Datum: centre of a drone's deck, top face; x forward, y left, z up.

- Cover a potted voltage regulator, 24 × 44 × 12 high, centred at (-2, 82). Its heat sink, 12 × 14, rises to z = 23 at y = 94 and needs open air. Leads leave toward the centre.
- Carry a rangefinder, 35 × 21 and 13 deep, near (-11, 119), facing left and 25° forward. It has two 2.2 mm screws 30 apart, and a lead plug that passes a 7 mm hole behind it.
- Hold the front end of an 8 mm bumper rod, bonded. Its axis is at y = 135 and rises 2° forward, to z = 9.7 at its end, x = -30. Load there: 29 N up or down.
- Deck holes for 2.2 mm screws from below: (-20, 113) and (8, 109).
- Drips from above. 25 a year.

Three jobs meet within 80 mm of deck, so one hollow block does them all on two screws. It is sintered in PA12, which allows 1.2 mm walls, a slanted end and a sloping socket in one piece.

Over the regulator the block widens from 28 mm to 39 mm, and it is open at its inner end for the leads. The roof climbs from 17 mm there to 24.4 mm at the sensor, so drips run off inward. The heat sink stands in an opening with 0.5 mm around it, its top close to the roof's surface. Some of the drips that run down the roof enter by this gap; the regulator under it is potted, so they do it no harm.

At the outer end the walls run forward past the sensor's seat by its full 13 mm depth and hood it against drips. Bosses behind the seat take its screws, with a 7 mm hole between them for the plug.

The rod's socket is 16 mm deep with a closed end, so a push along the rod bears on solid material. A 3.2 mm web ties the socket to the block.

The model, in CadQuery:

```python
"""Left side bracket. One block along the wing: it covers a regulator, whose heat sink stands through its roof, hoods a rangefinder in its slanted end, and takes a tail rod."""

import math
import cadquery as cq

MOTOR_XY, FRAME_Z = 135, 174
PLATE_T = 2
SMALL_PILOT = 1.7
SMALL_DEPTH = 6
BOND_GAP = 0.3  # play of a bonded rod in a sintered socket
LEAD_IN = 0.4
SADDLE_TOP = 9
GUSSET_T = 1.6
TAIL_Z = 191
TAIL_SLOPE = 2
TAIL_FRONT = 105
TAIL_GRIP = 16
TAIL_D, TAIL_SOCKET_D = 8, 11
DECK_Z = FRAME_Z + SADDLE_TOP
DECK_TOP = DECK_Z + PLATE_T
REGULATOR_L = 44
REGULATOR_H = 12
SINK_SIZE = (12, 14, 23)
SINK_Y = 94
RANGER_W = 35
RANGER_H = 21
RANGER_T = 13
RANGER_EARS = 30
BRACKET_T = 6
SEAT_T = 1.6
RANGER_LEAD_HOLE = 7  # passes the lead's plug
SIDE_FACE, SIDE_TURN, SIDE_SCREWS = (-11, 119), 25, [(-20, 113), (8, 109)]
SIDE_START, SIDE_X, SIDE_W, SIDE_H, SIDE_KNEE, SIDE_CHAMFER = 60, -2, 28, 17, 108, 2  # the block on each wing: its inner end, and where its roof levels out
WALL = 1.2
SIDES = (1, -1)


def polar(r, angle):
    return r * math.cos(math.radians(angle)), r * math.sin(math.radians(angle))


def rounds(points, z, d, height):
    """Upright bosses or holes from the level z."""
    return cq.Workplane(origin=(0, 0, z)).pushPoints(points).circle(d / 2).extrude(height)


def along(place, d, start, end, points=((0, 0),)):
    """Bosses or holes along the z axis of a place."""
    return cq.Workplane(place).workplane(offset=start).pushPoints(points).circle(d / 2).extrude(end - start)


def socket(place, d, mouth, bottom):
    """The bore for a bonded rod, with its lead-in, on the z axis of a place."""
    r = (d + BOND_GAP) / 2
    lead_in = cq.Solid.makeCone(r + LEAD_IN, r, LEAD_IN, place.toWorldCoords((0, 0, mouth)), place.zDir)
    return along(place, 2 * r, mouth, bottom).union(cq.Workplane(obj=lead_in))


def rounded(width, height, r):
    return cq.Sketch().rect(width, height).vertices().fillet(r)


RANGER_HOLES = [(side * RANGER_EARS / 2, 0) for side in SIDES]


def looking(point, bearing):
    """The place of an upright rangefinder's back."""
    return cq.Plane(origin=point, xDir=(*polar(1, bearing + 90), 0), normal=(*polar(1, bearing), 0))


RANGER_RISE = (RANGER_H + 1) / 2
seat = looking((*SIDE_FACE, RANGER_RISE + WALL), 90 - SIDE_TURN)


def side_block(wall):
    """The outside of a wing's block, or with a wall the room in it, which is open inboard and under the regulator."""
    half, top = RANGER_W / 2 + 0.5 + WALL, 2 * (RANGER_RISE + WALL)
    hood = [seat.toWorldCoords((x, 0, z)).toTuple()[:2] for x, z in ((-half, RANGER_T), (half, RANGER_T), (half, -BRACKET_T))]
    outline = cq.Workplane("XY").polyline(
        [(SIDE_X - SIDE_W / 2, SIDE_START - wall), (SIDE_X + SIDE_W / 2, SIDE_START - wall), *hood]
    ).close()
    if wall:
        outline = outline.offset2D(-wall, "intersection")
    part = outline.extrude(top - wall)
    roof = cq.Plane(origin=(0, SIDE_START, SIDE_H), xDir=(1, 0, 0), normal=(0, SIDE_H - top, SIDE_KNEE - SIDE_START))
    part = part.cut(cq.Workplane(roof).workplane(offset=-wall).rect(2 * MOTOR_XY, 2 * MOTOR_XY).extrude(MOTOR_XY))
    if wall:
        part = part.cut(cq.Workplane(seat).workplane(offset=-SEAT_T).rect(2 * MOTOR_XY, 2 * MOTOR_XY).extrude(MOTOR_XY))
    part = (
        part.edges()
        .filter(lambda e: min(v.Z for v in e.Vertices()) > 1 and abs(e.tangentAt(0).y) > 0.8)
        .chamfer(SIDE_CHAMFER - wall / 2)
    )
    if wall:
        part = part.cut(
            cq.Workplane(origin=(0, SIDE_START + REGULATOR_L + 1, 0))
            .box(2 * MOTOR_XY, MOTOR_XY, wall, centered=(True, False, False))
        )
    return part


axis = cq.Plane(
    origin=(-MOTOR_XY, MOTOR_XY, TAIL_Z - DECK_TOP),
    xDir=(0, 1, 0),
    normal=(math.cos(math.radians(TAIL_SLOPE)), 0, math.sin(math.radians(TAIL_SLOPE))),
)
mouth, end = TAIL_FRONT - TAIL_GRIP, TAIL_FRONT + BRACKET_T
gusset = (
    cq.Workplane(origin=(0, 0, axis.toWorldCoords((0, 0, TAIL_FRONT)).z))
    .polyline([(mouth - MOTOR_XY + 2, MOTOR_XY), (SIDE_SCREWS[0][0] - 2, SIDE_KNEE), (end - MOTOR_XY, MOTOR_XY)])
    .close()
    .extrude(GUSSET_T, both=True)
)
ranger = cq.Workplane(seat).placeSketch(rounded(RANGER_W + 1, RANGER_H + 1, 5)).extrude(2 * RANGER_T)
sink = (
    cq.Workplane(origin=(SIDE_X, SINK_Y, REGULATOR_H))
    .placeSketch(rounded(SINK_SIZE[0] + 1, SINK_SIZE[1] + 1, 1.5))
    .extrude(SINK_SIZE[2])
)

bracket = (
    side_block(0)
    .union(along(axis, TAIL_SOCKET_D, mouth, end))
    .union(gusset)
    .cut(side_block(WALL))
    .union(rounds(SIDE_SCREWS, 0, BRACKET_T, SMALL_DEPTH + 1))
    .cut(ranger)
    # Behind the wall that carries the rangefinder: the bosses for its screws, and the way for its lead.
    .union(along(seat, BRACKET_T - 1, -BRACKET_T, 0, RANGER_HOLES))
    .cut(along(seat, SMALL_PILOT, -BRACKET_T, 0, RANGER_HOLES))
    .cut(along(seat, RANGER_LEAD_HOLE, -BRACKET_T, 0))
    .cut(sink)
    .cut(socket(axis, TAIL_D, mouth, TAIL_FRONT))
    .cut(rounds(SIDE_SCREWS, 0, SMALL_PILOT, SMALL_DEPTH))
)

result = bracket
```
